Customers place an inductive sensor beside the robot to learn which zone it has turned into. We supply the target, which rides on the turning column.

It sits on a machined pad whose face is 242 mm from the turning axis; the column's rim is at 235 mm. The pad is 76 mm wide round the rim and 58 mm high. Two M8 threads, 12 mm deep, lie 40 mm apart on a level line 22 mm below the pad's top edge. At this height the column's castings in front and its motor seat behind reach about 300 mm from the axis or more; they leave some 125 degrees of the rim free, where both pads lie. The target face must stand at least 15 mm proud of the rim, so that the sensor cannot mistake one for the other. There is no load beyond its own weight. Spatter and damp. Two per robot, 2,000 a year.

An inductive sensor wants steel, and the 15 mm sets the thickness. The pad already stands 7 mm proud, so at least 8 mm is needed; 10 mm plate puts the face 17 mm above the rim.

The outline is 68 by 38 mm. It stays 4 mm inside the pad's sides and 3 mm under its top edge, and gives the sensor a long target in the direction of travel. Corners have a 3 mm radius.

Two 9 mm holes, 40 mm apart, take countersunk M8 x 20 screws, which leave 10 mm in the 12 mm threads. The heads of cap screws would stand 8 mm out of the middle of the target face, and would strike a sensor set 5 mm off it. Both holes are therefore countersunk on the outer face, to 18 mm at 90 degrees, and the heads sit flush. The laser cuts the outline and the holes, and the countersinks are the only machining. C45 is tumbled and then zinc plated against damp.

In a full turn the column's castings or its motor seat would hit a fixed sensor. One may be fitted only where the controller limits the robot's turn to 110 degrees, placed so that the free part of the rim always faces it.

CAD program (CadQuery, mm):

```python
"""Limit dog: the target of the customer's zone sensor; it does not stop the robot.

The origin lies on the pad's face, midway between the screws; x runs along the rim, y up, and z away from the turning axis.
"""

import cadquery as cq

CLEAR = {3: 3.4, 4: 4.5, 5: 5.5, 6: 6.6, 8: 9, 10: 11, 12: 13.5, 16: 17.5, 20: 22}
DOG_T = 10
DOG_PITCH = 40
SINK_D = 18  # countersinks of 90 degrees, which keep the M8 heads flush with the target face

dog = (
    cq.Workplane("XY")
    .box(68, 38, DOG_T, centered=(True, True, False))
    .edges("|Z")
    .fillet(3)
    .faces(">Z")
    .workplane(origin=(0, 0, DOG_T))
    .rarray(DOG_PITCH, 1, 2, 1)
    .cskHole(CLEAR[8], SINK_D, 90)
)

result = dog
```
